A coolant unit rides on a shelf behind a router's carriage. It needs a cover that lifts off with everything still connected.

- Datum: carriage rear face, midline, shelf top. The carriage is 134 mm wide; its sides have M4 threads 5 mm ahead of that face, 21 and 126 mm up.
- Radiator: from 64 mm left to 30 mm right, 88 to 133 mm back, 140 mm high. Its 92 mm fan stands in front, centred 17 mm left and 68 mm up, and blows 25 l/s backward.
- Tank: 31 to 65 mm right, 141 mm high. Its filler cap, 26 mm across, is 48 mm right, 59 mm back and above the tank. The level should be visible.
- A conduit gland, 37 mm across, leaves the left side 30 mm back and 42 mm up.
- Leads enter low at the back, 17 mm left, and run forward under the radiator, where a gap 66 mm wide and 14 mm high is free between its feet.
- A drag chain's bracket, fixed to the shelf, begins 140 mm back.
- Wood dust. 300 a year.

Everything that passes through the cover has to let go when it is lifted. The gland therefore stands in a 39 mm wide notch that is open at the bottom, and the leads in another, 40 x 13 mm. A bare sheet edge there could chafe the leads, and one of them carries the spindle's 220 V. Rubber trim for 1.5 mm sheet is therefore glued round that notch before the cover is fitted. Its walls are 1 mm thick, so 38 x 12 mm stays open and the radiator is cleared by 0.5 mm. The filler cap goes through a 28 mm hole in the top.

The cover is 1.5 mm DC01 sheet, laser-cut, folded and painted; at 300 a year a pressing tool wouldn't pay. Its sides overlap the carriage by 10 mm and take four screws. The back is 136 mm from the carriage face, between the radiator at 133 and the cable bracket at 140.

Warm air must not return to the fan. It leaves through nine slots right behind the radiator, while fresh air enters at the sides and top, ahead of the radiator. The outlets total about 4,900 mm², so 25 l/s leaves at 5 m/s. The long slots on the right also show the tank's level.

CAD program (build123d, mm):

```python
"""Cooler cover. Lifts off alone: the filler cap passes its top, and the gland and the leads stand in notches that are open below.

Origin: middle of the back's outer face, at its lower edge, 136 mm behind the carriage face and 1 mm above the shelf top.
x points left, y forward to the carriage, z up."""

from collections import namedtuple
from build123d import *

HEAD_X = 181
Guide = namedtuple("Guide", "rail_w rail_h screw recess width length body height gap across along thread nipple")
HG15 = Guide(15, 15, 4, (7.5, 5.3), 34, 61.4, 39.4, 28, 4.3, 26, 26, 5, (5, 5, 20))
BEAM_Y = 825
RAIL_SEAT = 2
CARRIAGE_W = 134
SHEET_T = 1.5
SHEET_R = 3
GLAND_Y = 829
GLAND_Z = 569
COOLER_D, COOLER_LAP, COOLER_TOP, VENT_W, VENT_PITCH, GLAND_SLOT, FILLER_D = 146, 10, 674, 7, 10, 39, 28
SHELF_Z = 522
SHELF_T = 5
SHELF_W = 130
RADIATOR_SIZE = (94, 45, 126)
CORE_Z = 68
FILLER_Y = -13
PITCH = {3: 0.5, 4: 0.7, 5: 0.8, 6: 1, 8: 1.25, 12: 1.75, 16: 1.5}
CLEARANCE = {3: 3.4, 4: 4.5, 5: 5.5, 6: 6.6, 8: 9}
CAP_HEAD = {3: 5.5, 4: 7, 5: 8.5, 6: 10, 8: 13}
RIGHT = (1, 0, 0)
LEFT = (-1, 0, 0)
BACK = (0, 1, 0)
FRONT = (0, -1, 0)
UP = (0, 0, 1)
SIDES = (-1, 1)


def place(origin, x_dir, z_dir):
    return Plane(origin, x_dir=x_dir, z_dir=z_dir).location


def spaced(count, pitch):
    return [(k - (count - 1) / 2) * pitch for k in range(count)]


CARRIAGE_Y = BEAM_Y + RAIL_SEAT - HG15.height
SHELF = Pos(HEAD_X, CARRIAGE_Y, SHELF_Z)
COOLER_Z0 = SHELF_Z + SHELF_T + 1
COOLER = Pos(HEAD_X, CARRIAGE_Y - COOLER_LAP + COOLER_D, COOLER_Z0) * Rot(0, 0, 180)
COOLER_SIZE = (COOLER_D, COOLER_TOP - COOLER_Z0, COOLER_D - COOLER_LAP - 0.5, SHEET_R)
PUMP, RADIATOR = SHELF * Pos(48, 72, SHELF_T), SHELF * Pos(-17, 110.5, SHELF_T)
FAN = RADIATOR * place((0, -RADIATOR_SIZE[1] / 2, CORE_Z), RIGHT, FRONT)
GLAND = place((HEAD_X - SHELF_W / 2, GLAND_Y, GLAND_Z), BACK, LEFT)
Holes = namedtuple("Holes", "at way d depth kind blind recess cone fine", defaults=("plain", False, None, 0, 0))


def clear(m, depth, at, way, sunk=0):
    """Clearance holes for a screw, counterbored if its head is sunk."""
    return Holes(at, way, CLEARANCE[m], depth, recess=(CAP_HEAD[m] + 1, sunk) if sunk else None)


def thread_pitch(holes):
    return holes.fine or PITCH[holes.d]


def seats(holes, places=(Location(),), raised=0):
    """The place of the screw in each hole."""
    sunk = (holes.recess[1] if holes.recess else 0) - raised
    return [p * Plane(Vector(at) + Vector(holes.way) * sunk, z_dir=-Vector(holes.way)).location for p in places for at in holes.at]


def pilot(holes):
    """Diameter and full depth of the drill."""
    if holes.kind == "tapped":
        return round(holes.d - thread_pitch(holes) + 0.01, 1), holes.depth + 3 * thread_pitch(holes) * holes.blind
    if holes.kind == "reamed":
        return round(holes.d - 0.2, 1), holes.depth + 0.55 * holes.blind
    return holes.d, holes.depth


def cowl_holes(y, heights):
    return [clear(4, SHEET_T, [(s * (CARRIAGE_W / 2 + SHEET_T), y, z) for z in heights], (-s, 0, 0)) for s in SIDES]


COOLER_HOLES = cowl_holes(COOLER_D - COOLER_LAP / 2, (20, 125))


def slab(x0, x1, y0, y1, z0, z1, mode=Mode.ADD):
    with Locations(((x0 + x1) / 2, (y0 + y1) / 2, (z0 + z1) / 2)):
        Box(abs(x1 - x0), abs(y1 - y0), abs(z1 - z0), mode=mode)


def disc(d, z0, z1, at=(0, 0), mode=Mode.ADD):
    with Locations((*at, (z0 + z1) / 2)):
        Cylinder(d / 2, abs(z1 - z0), mode=mode)


def patch(x0, x1, y0, y1, mode=Mode.ADD):
    with Locations(((x0 + x1) / 2, (y0 + y1) / 2)):
        Rectangle(abs(x1 - x0), abs(y1 - y0), mode=mode)


def turned(*points, mode=Mode.ADD):
    """A revolve about z through (diameter, z) points."""
    with BuildSketch(Plane.XZ) as half:
        Polygon(*[(d / 2, z) for d, z in points], align=None)
    revolve(half.sketch, Axis.Z, mode=mode)


def drill(*patterns):
    for holes in patterns:
        d, depth = pilot(holes)
        with BuildPart() as tool:
            if holes.d:
                disc(holes.d, -holes.depth, 0)
            if holes.blind:
                turned((0, 0), (d, 0), (d, -depth), (0, -depth - 0.3 * d))
            if holes.recess:
                disc(holes.recess[0], -holes.recess[1], 0)
            if holes.cone:
                turned((0, 0), (holes.cone, 0), (holes.d, (holes.d - holes.cone) / 2), (0, (holes.d - holes.cone) / 2))
        with Locations(*seats(holes._replace(recess=None))):
            add(tool.part, mode=Mode.SUBTRACT)


def folded(plane, width, legs, t, r):
    """The section of a sheet with its base on y = 0 and a leg bent up at either side (0: none)."""
    with BuildSketch(plane) as section:
        patch(-width / 2, width / 2, 0, t)
        for s, leg in zip(SIDES, legs):
            if leg:
                patch(s * width / 2, s * (width / 2 - t), 0, leg)
                fillet(section.vertices().sort_by_distance((s * (width / 2 - t), t, 0))[0], r)
                fillet(section.vertices().sort_by_distance((s * width / 2, 0, 0))[0], r + t)
    return section.sketch


def cowl(depth, height, top, brow):
    """A face with two sides and a top folded back from it. brow: the inside radius of the top's bend."""
    half = CARRIAGE_W / 2
    with BuildSketch(Plane.YZ) as side:
        patch(SHEET_R + SHEET_T + 2, depth, 0, height)
        fillet(side.vertices().sort_by_distance((0, height, 0))[0], brow - 2)
    with BuildPart() as shell:
        extrude(folded(Plane.XY, CARRIAGE_W + 2 * SHEET_T, (depth, depth), SHEET_T, SHEET_R), height - brow - SHEET_T - 2, dir=UP)
        extrude(folded(Plane((0, 0, height / 2), x_dir=UP, z_dir=LEFT), height, (0, top), SHEET_T, brow), half - SHEET_R - 2, both=True)
        slab(0.4 - half, half - 0.4, brow + SHEET_T + 2, top, height - SHEET_T, height)
        for s in SIDES:
            extrude(Pos(s * half, 0, 0) * side.sketch, SHEET_T, dir=(s, 0, 0))
    return shell.part


CORE_AT, GLAND_AT, FILLER_AT = ((COOLER.inverse() * p).position for p in (FAN, GLAND, PUMP * Pos(0, FILLER_Y, 0)))
OUTLETS = [(CORE_AT.X, CORE_AT.Z + z, 80) for z in spaced(9, VENT_PITCH)]
SIDE_INLETS = {-1: [(94, 75 + z, 70) for z in spaced(11, VENT_PITCH)], 1: [(GLAND_AT.Y, 100 + z, 38) for z in spaced(6, VENT_PITCH)]}  # the long ones also show the tank's level
TOP_INLETS = [(CORE_AT.X, GLAND_AT.Y + y, 80) for y in spaced(4, VENT_PITCH)]
COOLER_NOTCH = (CORE_AT.X - 20, CORE_AT.X + 20, 13)  # the leads' way in, with 1 mm rubber trim glued round its edge


def vents(slots):
    with Locations(*[(u, v) for u, v, _ in slots]):
        SlotOverall(slots[0][2], VENT_W)


with BuildPart() as cover:
    add(cowl(*COOLER_SIZE))
    with BuildSketch(Plane.XZ):
        vents(OUTLETS)
        patch(COOLER_NOTCH[0], COOLER_NOTCH[1], 0, COOLER_NOTCH[2])
    extrude(amount=-SHEET_T, mode=Mode.SUBTRACT)
    for s in SIDES:
        with BuildSketch(Plane.YZ.offset(s * CARRIAGE_W / 2)):
            vents(SIDE_INLETS[s])
            if s * GLAND_AT.X > 0:
                with Locations((GLAND_AT.Y, 0)):
                    SlotCenterToCenter(2 * GLAND_AT.Z, GLAND_SLOT, rotation=90)
        extrude(amount=s * SHEET_T, mode=Mode.SUBTRACT)
    with BuildSketch(Plane.XY.offset(COOLER_SIZE[1])):
        vents(TOP_INLETS)
        with Locations((FILLER_AT.X, FILLER_AT.Y)):
            Circle(FILLER_D / 2)
    extrude(amount=-SHEET_T, mode=Mode.SUBTRACT)
    drill(*COOLER_HOLES)

result = cover.part
```
